Background: a robot's right shoulder carries a motor that lifts the arm sideways. It needs a cover that turns with it. Datum: the shoulder's swing axis at the trunk's flank; "out" away from the trunk, y back, z up; mm.

- Motor case: out 6.5 to 47.5, y = ±16.5, z = -16.5 to 4.5. Two M2 threads in its top, at out 32, y = ±7.
- The motor sits on a bracket, whose upright plate stands between it and the trunk: out 1 to 6, y = ±14, up to z = 13.5.
- The motor's axis runs along y at out 17, z = -6. On it sit a horn with a 21.6 collar and, opposite, a bearing sleeve; the arm's fork turns there, its plates 43 apart inside, from hanging to 150° up.
- A cable splice, 16 x 14 x 4.6, lies on the motor's top above the axis. Its flat lead, 6.4 x 2.2, comes from the trunk with a free loop.
- Within 5 of the flank, stay inside a 28 radius round the swing axis. Reach no further than out 60.
- A pad, 32 wide and 24 high, is bonded to the outer end.
- The robot, 3.2 kg, falls on it. Ten a year.

The arm swings up from below and the trunk lies close inside, so the cap is a box open toward both, dropped over the motor from above. At ten a year it is printed in PA12 powder, which takes the hollow shape without tooling and survives falls.

The side walls stand 0.4 mm off the motor and are 1.7 mm thick. Round the arm's axis they swell to a 28 mm radius, up to 20.8 mm from the middle, which leaves 0.7 mm to the fork. A slot of 11.5 mm radius, open downward, clears the horn's collar and the sleeve.

Two posts reach down to the motor's top. The screws sit deep in them, with 2 mm of plastic under the heads, so short M2 x 6 screws do. A 7 mm wide slot in the top, open toward the trunk, lets the lead in behind the splice. The outer end is a flat 2 mm wall for the pad.

CAD program (CadQuery, mm):

```python
"""Shoulder cap mirrored: the left cap is drawn, then mirrored.

The origin lies on the swing axis in the robot's middle, 43 inside the flank; on the finished piece, out is -x.
"""

import cadquery as cq

PANEL = 1.0
PRINT_CLEAR = 2.5
HEAD_ROOM = 4.8
SERVO_W = 21.0
SERVO_H = 33.0
SERVO_ROWS = (15.0, 26.0)
SIDE_PITCH = 7.0
HORN_RISE = 5.0
CASE, FLANK = SERVO_H / 2, SERVO_W / 2
SPAN = CASE + HORN_RISE  # half the inner width of the arm's fork
FRAME_X = 43.0
ARM_LEAD = (6.4, 2.2)
ROLL_AT = cq.Vector(60, 0, -6)
CAP_X, CAP_TOP, CAP_HALF, CAP_SLOT = 94.0, 30.0, 18.6, (52.5, 12.0)


def profile(corners, half):
    """A body reaching half to either side of the XZ plane, through corners (x, z) or (x, z, radius)."""
    body = (
        cq.Workplane("XZ", origin=(0, half, 0))
        .polyline([c[:2] for c in corners])
        .close()
        .extrude(2 * half)
    )
    for x, z, radius in [c for c in corners if len(c) == 3]:
        body = body.edges("|Y").edges(cq.selectors.NearestToPointSelector((x, 0, z))).fillet(radius)
    return body


BRACKET_X = FRAME_X + PANEL
CAP_AT, CAP_SEAT = [(ROLL_AT.x + SERVO_ROWS[0], v) for v in (-SIDE_PITCH, SIDE_PITCH)], ROLL_AT.z + FLANK


def make_shoulder_cap():
    """Open below and toward the trunk; the round swelling follows the upper arm's swing."""
    inner = BRACKET_X + 0.5
    hem = [(inner, -3), (CAP_X - 20, -8), (CAP_X, -10)]
    shell = (
        profile(
            [*hem, (CAP_X, 17.5, 2), (CAP_X - 11, CAP_TOP, 3), (inner + 12, CAP_TOP - 3, 14), (inner, 15, 6)],
            CAP_HALF,
        )
        .edges("<Y or >Y")
        .filter(lambda e: e.Center().z > 0)
        .chamfer(1.2)
    )
    swelling = (
        cq.Workplane("XZ", origin=(ROLL_AT.x, SPAN - 0.7, ROLL_AT.z))
        .circle(28)
        .extrude(2 * (SPAN - 0.7))
        .edges("%CIRCLE")
        .fillet(2)
        .intersect(profile([*hem, (CAP_X, 35), (inner + 12, 35), (inner + 1.5, 13)], SPAN))
    )
    hollow = profile(
        [
            (inner - 1, -20),
            (CAP_X - 2, -20),
            (CAP_X - 2, 16.5),
            (CAP_X - 12, CAP_TOP - 2.5),
            (inner + 13, CAP_TOP - 6, 10),
            (inner + 4, 14),
            (inner - 1, 14),
        ],
        CASE + 0.4,
    )
    pivot_slot = (
        cq.Workplane("XZ", origin=(ROLL_AT.x, SPAN, ROLL_AT.z - 5))
        .slot2D(10 + 2 * 11.5, 2 * 11.5, 90)
        .extrude(2 * SPAN)
    )
    # way in for the arm's lead
    slot = (
        cq.Workplane("XY", origin=(inner - 4, CAP_SLOT[1] - 3.5, CAP_SEAT))
        .box(CAP_SLOT[0] + ARM_LEAD[0] / 2 + 1 - (inner - 4), 7, CAP_TOP, centered=False)
        .edges("|Z")
        .fillet(3)
    )
    cap = shell.union(swelling).cut(hollow).cut(pivot_slot).cut(slot)

    bosses = (
        cq.Workplane("XY", origin=(0, 0, CAP_SEAT))
        .pushPoints(CAP_AT)
        .circle(8 / 2)
        .extrude(CAP_TOP - CAP_SEAT - 2)
    )
    return (
        cap.union(bosses)
        .copyWorkplane(cq.Workplane("XY", origin=(0, 0, CAP_TOP)))
        .pushPoints(CAP_AT)
        .cboreHole(PRINT_CLEAR, HEAD_ROOM, CAP_TOP - CAP_SEAT - 2, CAP_TOP - CAP_SEAT)
    )


result = make_shoulder_cap().mirror("YZ")
```
